In a crusher's rotor, four blow bars of 330 kg are each held from behind by one of these. At 530 rpm a blow bar pulls outward with 330 x 0.463 x 55.5² = 470 kN.

Datum: the rotor's axis, and the radial plane through the blow bar's middle. The blow bar's back is 50 mm behind that plane. Its groove, 20 mm deep, narrows from radius 428-498 at the mouth to 438-488 at the floor, and is 1354 mm long. Wedges press the blow bar rearward.

Four discs, 130 mm thick at 410 pitch, have slots whose rear wall is 140 mm behind the plane and whose ledge is at radius 320, with 17 mm corner radii. The rotor body is 1360 mm long. Behind each of these bars a 25 mm shell lies on the discs' rims, at radius 520, and is welded to the bar's outer rear edge. At each end a stop plate needs two M16 threads, 75 and 115 mm behind the plane at radius 463. Stone and grit all round; 400 a year.

Clamping alone should not have to hold 470 kN, so this bar carries a rib that the blow bar's groove hooks over.

The rib is 16 mm high. Its inner flank lies on the groove's: 470,000 / (16 x 1354) = 22 MPa, with only 5.4 MPa of shear across the 64 mm root. The tip has 4 mm of play, so the blow bar's back seats on the flat face and not on the rib. The outer flank has 6 mm, so only the inner one locates it.

The body fills the 90 mm from slot wall to blow bar and reaches from radius 320 to 525. An 18 mm chamfer clears the slot's corner radius. The outer rear edge is bevelled, 30 mm along the top and 15 mm down the back, to open the seam for the shell's weld.

It is S355, because it is welded to all four discs. It is milled from flat bar with its front left full. Seat, rib and ends are finished after welding and stress relief, so that distortion doesn't leave the blow bar resting on high spots. Each end has two M16 threads, 34 mm deep.

The model, in build123d:

```python
"""Backing bar."""

from build123d import *

PITCH = {5: 0.8, 12: 1.75, 16: 2, 20: 2.5, 24: 3, 36: 4, 48: 5}
BAR_T, BAR_H, BAR_TOP = 100, 320, 623
BAR_MID = BAR_TOP - BAR_H / 2
GROOVE_DEEP, GROOVE_MOUTH, GROOVE_FLOOR, GROOVE_ROOT = 20, 70, 50, 6
RIB_PLAY = (4, 6)  # at the tip and at the outer flank of the backing bar's rib; the running bar hangs on its inner flank
BODY_L = 1360
SLOT_CORNER = 17
BACKING_T, BACKING_FROM, BACKING_TO, BACKING_BEVEL = 90, 320, 525, (30, 15)
STOP_SCREWS = (-115, -75)
STOP_TAP = 34


def outline(corners):
    """A face through corners (u, v) or (u, v, radius)."""
    points = [c[:2] for c in corners]
    if sum(a[0] * b[1] - b[0] * a[1] for a, b in zip(points, points[1:] + points[:1])) < 0:
        points.reverse()
    with BuildSketch() as face:
        Polygon(*points, align=None)
        for u, v, *radius in corners:
            if any(radius):
                fillet(face.vertices().sort_by_distance((u, v, 0))[0], radius[0])
    return face.sketch


def spun(profile):
    """A turned piece about z, from its half section (r, z)."""
    section = outline(profile)
    with BuildPart() as piece:
        with BuildSketch(Plane.XZ):
            add(section)
        revolve(axis=Axis.Z)
    return piece.part


def prism(section, length):
    """One section along z, centred on z = 0."""
    face = outline(section)
    with BuildPart() as piece:
        extrude(face, amount=length / 2, both=True)
    return piece.part


def tap_drill_depth(d, depth):
    return depth + 3 * PITCH[d]


def tapped_hole(d, depth):
    """The room of a blind thread under z = 0, with the rest of its drilled hole."""
    core, floor = (d - PITCH[d]) / 2, tap_drill_depth(d, depth)
    return spun([(0, 0), (d / 2, 0), (d / 2, -depth), (core, -depth), (core, -floor), (0, -floor)])


def key_rib(tip=0, flank=0):
    """The groove in a blow bar's back or, with play, the rib that lies in it, from the inside outward."""
    face, root = -BAR_T / 2, 0 if tip else GROOVE_ROOT
    deep, floor = face + GROOVE_DEEP - tip, GROOVE_FLOOR / 2 + tip * (GROOVE_MOUTH - GROOVE_FLOOR) / 2 / GROOVE_DEEP
    return [(face, BAR_MID - GROOVE_MOUTH / 2), (deep, BAR_MID - floor, root), (deep, BAR_MID + floor - flank, root), (face, BAR_MID + GROOVE_MOUTH / 2 - flank)]


def backing_section():
    face, back, heel = -BAR_T / 2, -BAR_T / 2 - BACKING_T, SLOT_CORNER + 1
    return [(back, BACKING_FROM + heel), (back + heel, BACKING_FROM), (face, BACKING_FROM), *key_rib(*RIB_PLAY), (face, BACKING_TO),
            (back + BACKING_BEVEL[0], BACKING_TO), (back, BACKING_TO - BACKING_BEVEL[1])]


blank = prism(backing_section(), BODY_L)
tap = tapped_hole(16, STOP_TAP)
with BuildPart() as piece:
    add(blank)
    with Locations(*[Plane((u, BAR_MID, s * BODY_L / 2), z_dir=(0, 0, s)) for u in STOP_SCREWS for s in (-1, 1)]):
        add(tap, mode=Mode.SUBTRACT)

result = piece.part
```
